In a 400 V rack switch, one conductor must join the incoming earth lug to the front panel, the left side wall and the heat sink, and carry a 10 kA fault for one half cycle (10 ms). Take as datum the inner corner of panel and wall at the level of the sink's top face. The lug's M6 screw comes through the panel 16.3 mm from the wall and 84.5 mm up; an M6 stud, with a weld flange 7.5 mm across and 1 mm high, stands on the panel's back 18.3 mm from the wall and 66.5 mm up; another M6 stud stands on the wall 53.5 mm back and 68.5 mm up; and the sink, whose edge is 11.3 mm from the wall, has M6 threads 21.3 mm from it, 205.5 and 225.5 mm back. The air is dry and indoor, and we need 1,000 a year.

Every extra joint in an earth path can work loose, so a single piece of copper reaches all three parts. It is laser cut from 3 mm plate, folded on a brake with 3 mm inside radii, and tinned to keep its contact faces sound.

The strip is 20 mm wide, which gives an M6 flange nut a full seat. At the wall stud an 8 mm hole leaves 12 × 3 = 36 mm². Copper bears 10 kA there for (143 × 36 / 10,000)² = 0.27 s, against the 0.01 s asked.

The front foot lies flat behind the panel and rises to the lug's screw. An 8.7 mm hole there takes a pressed-in M6 nut, so the screw clamps lug, panel and bar together. The hole for the panel stud is 9 mm, so that the weld flange stands free in it and the bar still lies flat.

At the sink the strip widens to 40 mm for two bolts. The 8 mm holes leave M6 1 mm of play each way, so all three faces can seat.

The part in OpenSCAD (millimetres):

```openscad
// Earth bar. Lies on the left wall. One foot lies behind the panel and carries the earth nut; the other stands on the heat sink.
// x runs across from the middle of the case, y back from the panel's front face, z up from the case's underside.
// The brief's datum, the inner corner of panel and wall at the level of the sink's top, is at [-213.3, 1.5, 93.5].

$fn = 96;
eps = 0.01;

CLINCH_HOLE = 8.7;  // M6
T = 1.5;  // sheet of the panel and the wall
WIDTH = 433;
HALF = WIDTH / 2;
FIT = 0.2;  // on each face of a side wall, for paint and the scatter of the bends
WALL = HALF - T - FIT;  // outer face of a side wall
INSIDE = WALL - T;
EARTH_X = -197;
EARTH_Z = 178;
BOND_W = 20;
BOND_T = 3;
BOND_Z = 162;
BOND_CORNER = 1.5;
BOND_FOOT_X = -184;  // where both its feet end
BOND_SCREW_X = -192;  // its bolts in the sink
BOND_SCREW_Y = [207, 227];
PANEL_STUD_AT = [-195, 160];
WALL_STUD_Y = 55;
BOND_HOLE = 8;
EARTH_NUT_EDGE = 9;
WELD_HOLE = 9;
GRID_Z = 167.5;
SEAT_LOW = -6;
TONGUE_T = 3;
TONGUE_TOP = SEAT_LOW - TONGUE_T;
BAR_T = 5;
GRID_BAR_Z = GRID_Z + TONGUE_TOP - TONGUE_T - BAR_T;  // underside of a busbar above the sink
LINK_Z = GRID_BAR_Z - BAR_T;
MODULE_H = 52;
SINK_TOP = LINK_Z - MODULE_H;

low = BOND_Z - BOND_W / 2;
high = BOND_Z + BOND_W / 2;
half = BOND_W / 2;
front = BOND_SCREW_Y[0] - half;
rear = BOND_SCREW_Y[1] + half;
top = EARTH_Z + half;
nut_edge = EARTH_X - EARTH_NUT_EDGE;

function arc(c, r, from, to, n = 24) =
    [for (i = [0 : n]) let (a = from + (to - from) * i / n) c + r * [cos(a), sin(a)]];

// Section of a folded sheet, with its outer faces on the two axes.
module folded(x, y, thick = BOND_T, radius = BOND_T) {
    c = (radius + thick) * [1, 1];
    polygon(concat(
        [[x, 0], [x, thick]],
        arc(c, radius, 270, 180),
        [[thick, y], [0, y]],
        arc(c, radius + thick, 180, 270)
    ));
}

// What a rounded corner loses; right and up (1 or -1) tell which corner it is.
module corner(right, up, r = BOND_CORNER) {
    scale([right, up])
        translate([-r, -r])
            difference() {
                square(r + eps);
                circle(r);
            }
}

// A hole from z = 0 down into the metal.
module pierce(d, depth = BOND_T) {
    translate([0, 0, -depth - eps])
        cylinder(d = d, h = depth + 2 * eps);
}

difference() {
    union() {
        // along the wall and behind the panel
        translate([-INSIDE, T, low])
            linear_extrude(BOND_W)
                folded(BOND_FOOT_X + INSIDE, front - T + eps);

        // up to the earth nut
        translate([nut_edge, T, high - eps])
            cube([BOND_FOOT_X - nut_edge, BOND_T, top - high + eps]);

        // down to the heat sink
        translate([-INSIDE, rear, SINK_TOP])
            rotate([90, 0, 0])
                linear_extrude(rear - front)
                    folded(BOND_FOOT_X + INSIDE, high - SINK_TOP);
    }

    // corners of the foot behind the panel
    for (c = [[BOND_FOOT_X, low, 1, -1], [BOND_FOOT_X, top, 1, 1], [nut_edge, top, -1, 1]])
        translate([c[0], T + BOND_T + eps, c[1]])
            rotate([90, 0, 0])
                linear_extrude(BOND_T + 2 * eps)
                    corner(c[2], c[3]);

    // corners of the foot on the heat sink
    for (c = [[front, -1], [rear, 1]])
        translate([BOND_FOOT_X, c[0], SINK_TOP - eps])
            linear_extrude(BOND_T + 2 * eps)
                corner(1, c[1]);

    // earth nut
    translate([EARTH_X, T + BOND_T, EARTH_Z])
        rotate([-90, 0, 0])
            pierce(CLINCH_HOLE);

    // panel stud
    translate([PANEL_STUD_AT[0], T + BOND_T, PANEL_STUD_AT[1]])
        rotate([-90, 0, 0])
            pierce(WELD_HOLE);

    // wall stud
    translate([-INSIDE + BOND_T, WALL_STUD_Y, BOND_Z])
        rotate([0, 90, 0])
            pierce(BOND_HOLE);

    // bolts in the sink
    for (y = BOND_SCREW_Y)
        translate([BOND_SCREW_X, y, SINK_TOP + BOND_T])
            pierce(BOND_HOLE);
}
```
